One jaw of a microplate gripper joins a finger to a small rail block and to the nut that drives it. Measured from the middle of the block's downward face, the block has four M3 threads, 10 mm along the rail by 15 mm across; the drive screw's axis lies 18 mm forward and 10 mm up, with a nut 9 mm across and 8 mm long; and the finger, 8 mm high, lies on a face 27.6 mm outward, held by two M3 screws 16 mm apart, centred 7.5 mm forward and 4 mm down, and toed in by 0.25° toward the front. The block's middle travels from 15.6 to 42.1 mm from the gripper's centre plane, where the opposite jaw and an end plate at 51 mm are to serve as the stops; the finger pushes outward with 12 N, 20 N at peak, 105.5 mm forward of the block's middle and 30.5 mm below its face. The drive screw is Tr6 x 1, and at this jaw's end a spring washer 5.8 mm across fills its last 1.2 mm before the end plate. We need 120 a year.

Three faces at different heights have to keep their places to one another, so I mill the jaw from 6061-T6 in one piece.

The base is a 5 mm plate under the rail block. Its outer 10 mm thickens to 8 mm, which gives the finger a face of its full height and leaves metal round the M3 threads. These are 8 mm deep: at 20 N the front screw sees about 20 x 112 / 22 = 102 N as the finger pries on its rear end. The load also hangs low, so the finger pries on its top edge, 4 mm above the screws: together they see about 20 x 30.5 / 4 = 153 N, of which the front one still takes about 100 N. The toe-in is cut into this face, so the finger itself can stay flat.

A lug, 8 x 12 x 16 mm, rises to the drive screw and holds the nut in a 9 mm bore, with 1.5 mm of wall at the thinnest, and 1.1 mm at the mouth's lead-in. The lug also stops the jaw: its outer face meets the end plate when open. A nut flush with that face would stop it 1.2 mm short, as its thread, 5 mm inside, runs against the 5.8 mm spring washer. So the nut is fixed 2 mm inside the face, with retaining compound: it clears the washer by 0.8 mm and keeps all 8 mm of its thread. Its inner end stands 2 mm out of the lug, above the base, and the 6 mm in the bore give the compound about 170 mm² to carry 20 N. The inner edge of the base reaches 15.6 mm inward and meets the other jaw when shut.

The part in build123d (millimetres):

```python
"""Left jaw."""

import math
from functools import cache
from build123d import *

TOOL_OUT = 98
GRIP_LEAST, GRIP_MOST = 80, 133
PLATE_L = 127.76
PITCH = {2: 0.4, 2.5: 0.45, 3: 0.5, 4: 0.7, 5: 0.8, 6: 1, 8: 1.25}
CLEAR = {2: 2.4, 2.5: 2.9, 3: 3.4, 4: 4.5, 5: 5.5, 6: 6.6, 8: 9}
LEAD_IN = 0.4
FRAME_BEAM = (102, 9)
FRAME_BEAM_Z = -81.5
MINI_Y = 7.5
MINI_BLOCK = (28.9, 20, 10)
MINI_HOLES = (10, 15)
MINI_Z = FRAME_BEAM_Z - FRAME_BEAM[1] / 2
LEAD_Y = -10.5
LEAD_Z = -86
LEAD_NUT = (9, 8)
JAW_X, JAW_YS, JAW_T, JAW_END, JAW_LUG = 39.5, (-16.5, 18), 5, (10, 8), (8, 12, 16)
GRIP_OPEN, GRIP_SHUT = (GRIP_MOST - PLATE_L) / 2, (GRIP_LEAST - PLATE_L) / 2
JAW_IN = -JAW_X - GRIP_SHUT  # the jaws meet when shut
JAW_LUG_X = FRAME_BEAM[0] / 2 - GRIP_OPEN - JAW_X - JAW_LUG[0] / 2  # it meets the end plate when open
JAW_Z = MINI_Z - MINI_BLOCK[2]
FINGER_SCREW_YS = (-8, 8)
FINGER_TOE = 0.25
PAD = (10, 5, 3)
PAD_SQUEEZE = 0.2
FINGER_X = PLATE_L / 2 + PAD[2] - PAD_SQUEEZE
DOWN = (0, 0, -1)
RIGHT = (1, 0, 0)
STANDS, HANGS = (Align.CENTER, Align.CENTER, Align.MIN), (Align.CENTER, Align.CENTER, Align.MAX)


def facing(out, points):
    """A place at each point, with its z along out."""
    return [Plane(p, z_dir=out).location for p in points]


def polar(diameter, angles, z):
    return [(diameter / 2 * math.cos(math.radians(a)), diameter / 2 * math.sin(math.radians(a)), z) for a in angles]


def grid(pitch_x, pitch_y, z, x=0, y=0):
    return [(x + i * pitch_x / 2, y + j * pitch_y / 2, z) for i in ((1, -1) if pitch_x else (0,)) for j in ((1, -1) if pitch_y else (0,))]


def drilled(out, points, diameter, depth):
    with Locations(*facing(out, points)):
        Cylinder(diameter / 2, depth, align=HANGS, mode=Mode.SUBTRACT)


def tapped(out, points, size, depth):
    """A blind thread, with the tap drill three pitches deeper."""
    drilled(out, points, size, depth)
    drilled(out, points, round(size - PITCH[size], 1), depth + 3 * PITCH[size])


def coned(out, points, mouth, throat):
    with Locations(*facing(out, points)):
        Cone(throat / 2, mouth / 2, (mouth - throat) / 2, align=HANGS, mode=Mode.SUBTRACT)


def seat(out, points, diameter, depth):
    """A bored or reamed seat with its lead-in."""
    drilled(out, points, diameter, depth)
    coned(out, points, diameter + 2 * LEAD_IN, diameter)


def outline(corners, mode=Mode.ADD):
    """A polygon through corners that may run either way round."""
    area = sum(a[0] * b[1] - b[0] * a[1] for a, b in zip(corners, [*corners[1:], corners[0]]))
    Polygon(*(corners if area > 0 else corners[::-1]), align=None, mode=mode)


def other_hand(shape, about=Plane.YZ):
    with BuildPart() as twin:
        add(mirror(shape, about, mode=Mode.PRIVATE))
    return twin.part


JAW_OUT = FINGER_X - JAW_X
JAW_SCREWS = grid(*MINI_HOLES, -JAW_T, y=MINI_Y)
FINGER_SCREW_Z = JAW_Z - JAW_END[1] / 2


def jaw_end(y):
    """The end face that the finger lies on toes in toward the plate."""
    return JAW_OUT + (y + TOOL_OUT) * math.tan(math.radians(FINGER_TOE)), y


JAW_END_OUT, FINGER_THREADS, FINGER_THREAD_L = polar(2, [-FINGER_TOE], 0)[0], [(*jaw_end(y), FINGER_SCREW_Z - JAW_Z) for y in FINGER_SCREW_YS], 8


@cache
def make_right_jaw():
    """The origin lies on the rail block's downward face, 7.5 mm forward of the block's middle; +x is outward and -y forward."""
    with BuildPart() as jaw:
        with BuildSketch() as plan:
            outline([(JAW_IN, JAW_YS[0]), *map(jaw_end, JAW_YS), (JAW_IN, JAW_YS[1])])
            fillet(plan.vertices(), 1)
        extrude(amount=-JAW_END[1])
        with Locations((JAW_OUT - JAW_END[0], 0, -JAW_T)):
            Box(60, 60, JAW_T, align=(Align.MAX, Align.CENTER, Align.MAX), mode=Mode.SUBTRACT)
        with Locations((JAW_LUG_X, LEAD_Y, 0)):
            Box(*JAW_LUG, align=STANDS)
        # the left jaw's nut is fixed 2 inside the mouth of this seat, clear of the spring washer
        seat(RIGHT, [(JAW_LUG_X + JAW_LUG[0] / 2, LEAD_Y, LEAD_Z - JAW_Z)], LEAD_NUT[0], JAW_LUG[0])
        drilled(DOWN, JAW_SCREWS, CLEAR[3], JAW_T)
        tapped(JAW_END_OUT, FINGER_THREADS, 3, FINGER_THREAD_L)
    return jaw.part


@cache
def make_left_jaw():
    return other_hand(make_right_jaw())


result = make_left_jaw()
```
